Two oil lines cross an 8.5 mm gap between a press actuator's valve block and the block below it. Each line needs a short connector that goes in as the blocks are plugged together.

- Seats: a 14 mm bore, 17 mm deep, in each block, facing each other; their floors are 42.5 mm apart.
- The drilling behind each seat is 8 mm.
- The seats may be up to 0.9 mm out of line, and the blocks must still sit flat on their other faces.
- Seals at each end: an O-ring 11 x 2 mm and a backup ring 1.4 mm thick.
- Pressure: up to 220 bar, pulsing with every press stroke.
- 120 a year, two in each actuator.

A plain tube in two close bores would lock as soon as the bores were out of line, and would lift one block off its seals. So this tube touches each seat on one narrow land only, 1.5 mm long, just behind the seal groove. The middle is waisted to 13 mm and both ends taper. It can then tilt by 1.8 degrees, which covers the 0.9 mm.

The lands are 13.95 mm, close enough in the 14 mm bore to support the backup rings. The grooves are 4.1 mm wide, for an O-ring and its backup ring together. Under them the wall is down to 1.5 mm round the 8 mm bore and sees 71 MPa at 220 bar. C45 takes that pulsing load easily.

It is turned from tube with both sealing ends in one chucking, then blackened. At 41.5 mm it has 1 mm of end float, so the blocks never clamp it.

The part in build123d (millimetres):

```python
"""Transfer tube."""

import math
from collections import namedtuple
from build123d import *

FORCE_Z = 196
UPPER_Z = 331  # the height from which the valve block's underside is measured
PLAY = 0.05  # comes off a spigot in a bored seat
BACKUP_T = 1.4  # the backup ring behind an O-ring that sees the working pressure
BLOCK = 165  # the lower block's top lies half of this above FORCE_Z
LINE_D = 8
DOWN_D = 14
DOWN_IN = 17
TUBE_FLOAT = 1  # of the tube between the floors of its seats
VALVE_FOOT = -44
DOWN_L = UPPER_Z + VALVE_FOOT - FORCE_Z - BLOCK / 2 + 2 * DOWN_IN - TUBE_FLOAT
Round = namedtuple("Round", "outside inside grooves recesses threads", defaults=[(), (), (), ()])


def section(points, closed=False):
    """Half a lengthwise section from (diameter, z), closed on itself or along the axis."""
    points = list(points) if closed else [(0, points[0][1]), *points, (0, points[-1][1])]
    points = [p for p, q in zip(points, points[1:] + points[:1]) if math.dist(p, q) > 1e-6]
    return Face(Wire.make_polygon([(d / 2, 0, z) for d, z in points]))


def band(inner, outer, z0, z1):
    return section([(inner, z0), (outer, z0), (outer, z1), (inner, z1)], closed=True)


def stepped(start, *rows, edge=0.5, inside=False):
    """A turned contour from rows (diameter, end[, chamfer at its start, chamfer at its end]); a chamfer is a size or (deep, long)."""
    sign, points = -1 if inside else 1, []
    for k, (d, end, *chamfers) in enumerate(rows):
        corners = []
        for chamfer_size, neighbour in zip(chamfers or (edge, edge), (k - 1, k + 1)):
            proud = not 0 <= neighbour < len(rows) or sign * (d - rows[neighbour][0]) > 0.3
            corners.append((0, 0) if not proud else chamfer_size if isinstance(chamfer_size, tuple) else (chamfer_size, chamfer_size))
        (a, b), (c, e) = corners
        points += [(d - sign * 2 * a, start), (d, start + b), (d, end - e), (d - sign * 2 * c, end)]
        start = end
    return [p for p, q in zip(points, points[1:] + [None]) if p != q]


def turn(shape):
    """Revolves a round piece: outside, bore, outer grooves, inner grooves."""
    revolve(section(shape.outside), Axis.Z)
    if shape.inside:
        revolve(section(shape.inside), Axis.Z, mode=Mode.SUBTRACT)
    for root, z0, z1 in shape.grooves:
        revolve(band(root, max(d for d, _ in shape.outside) + 2, z0, z1), Axis.Z, mode=Mode.SUBTRACT)
    for d, z0, z1 in shape.recesses:
        revolve(section([(d, z0), (d, z1)]), Axis.Z, mode=Mode.SUBTRACT)


def sealed_tube(od, bore, length, root, width, land=2.5, edge=(0.4, 1)):
    """A tube with an O-ring groove at each end."""
    return Round(stepped(0, (od - PLAY, length), edge=edge), stepped(0, (bore, length), edge=0.3, inside=True),
                 grooves=[(root, land, land + width), (root, length - land - width, length - land)])


def waisted_tube(od, bore, length, root, width, land=1.5):
    """A short tube that fits its seats only on one narrow land behind each groove, so that it can tilt by 1.8 degrees."""
    tube, waist = sealed_tube(od, bore, length, root, width, land, edge=(0.45, land + width - 0.3)), 2 * land + width
    return tube._replace(grooves=[*tube.grooves, (od - 1, waist, length - waist)])


TRANSFER_TUBE = waisted_tube(DOWN_D, LINE_D, DOWN_L, 11, 2.7 + BACKUP_T)

with BuildPart() as tube:
    turn(TRANSFER_TUBE)

result = tube.part
```
